Behind two plugs in a robot's shell sit the drain couplings for its disinfectant, and something must hold them while a cleaner pushes a hose on with up to 50 N. The couplings lie level and side by side, 46 mm apart and 40 mm above a steel plate; each has an M16 x 1.5 thread, 14 mm long, a hexagon that must seat 194 mm from the robot's axis, and an 8 mm nut, 24 mm across flats, behind. The plate has two M4 threads, 177 mm from the axis and 6 mm to each side of the couplings' centre line, on which a column also stands that ends at 160 mm. Weak hypochlorous acid will drip here; the yearly need is 200.

A plain angle does this: a foot on the plate and an upright leg for the couplings. It is laser-cut from 2 mm stainless steel 316 and bent once. A coating would be scraped off under the nuts, just where acid drips.

The leg is 72 mm wide and 56 mm high, with two 16.5 mm holes at 40 mm. Its outer face lies at 194 mm, and the 14 mm thread easily takes 2 mm of sheet and the nut.

The foot runs 26 mm inward, to 168 mm, and clears the column by 8 mm. Its screws have 4.5 mm holes, 17 mm from the outer face.

A push of 50 N at 40 mm gives 2,000 N mm. Across the foot at its holes, 63 mm of 2 mm sheet has a section modulus of 42 mm³, so the stress averages 48 MPa; even three times that beside the screws stays below the steel's 200 MPa.

CAD program (FreeCAD, mm):

```python
"""Drain bracket. The steel plate's top is z = 0. The leg's outer face is x = 0, and the robot's axis lies 194 mm from it, toward -x."""

import math
import FreeCAD as App
import Part
from FreeCAD import Vector

BODY_Z = 210
STEEL_T = 4
SHEET_T = 2
PAYLOAD_TOP = BODY_Z + STEEL_T
DRAIN_Z = 254
DRAIN_APART = 46
DRAIN_W, DRAIN_FOOT, DRAIN_LEG, DRAIN_SCREWS = 72, 26, 56, (17, 6)  # the bracket, from its bend
TAP_HOLE = 16.5
CLEAR = {3: 3.4, 4: 4.5, 5: 5.5, 6: 6.6}


def bent_angle(foot, leg, width, t, bend):
    """A sheet whose foot lies on z = 0 toward -x, and whose leg rises from the y axis."""
    y = -width / 2
    r = bend + t
    outer = r * math.sqrt(0.5)
    inner = bend * math.sqrt(0.5)
    a, b = Vector(-foot, y, 0), Vector(-r, y, 0)
    c, d = Vector(0, y, r), Vector(0, y, leg)
    e, f = Vector(-t, y, leg), Vector(-t, y, r)
    g, h = Vector(-r, y, t), Vector(-foot, y, t)
    profile = [
        Part.LineSegment(a, b),
        Part.Arc(b, Vector(-r + outer, y, r - outer), c),
        Part.LineSegment(c, d),
        Part.LineSegment(d, e),
        Part.LineSegment(e, f),
        Part.Arc(f, Vector(-r + inner, y, r - inner), g),
        Part.LineSegment(g, h),
        Part.LineSegment(h, a),
    ]
    wire = Part.Wire([line.toShape() for line in profile])
    return Part.Face(wire).extrude(Vector(0, width, 0))


def on_leg(up, y=0):
    """A place on the outside of such a leg: x runs up it, z into the sheet."""
    return App.Placement(Vector(0, y, up), App.Rotation(Vector(0, 1, 0), -90))


def foot_holes(back, y):
    return [(-back, y), (-back, -y)]


DRAIN_SEATS = [on_leg(DRAIN_Z - PAYLOAD_TOP, side * DRAIN_APART / 2) for side in (1, -1)]  # one for each coupling

bracket = bent_angle(DRAIN_FOOT, DRAIN_LEG, DRAIN_W, SHEET_T, SHEET_T)
for seat in DRAIN_SEATS:
    hole = Part.makeCylinder(TAP_HOLE / 2, SHEET_T)
    hole.Placement = seat
    bracket = bracket.cut(hole)
for x, y in foot_holes(*DRAIN_SCREWS):
    bracket = bracket.cut(Part.makeCylinder(CLEAR[4] / 2, SHEET_T, Vector(x, y, 0)))

result = bracket
Part.show(result)
```
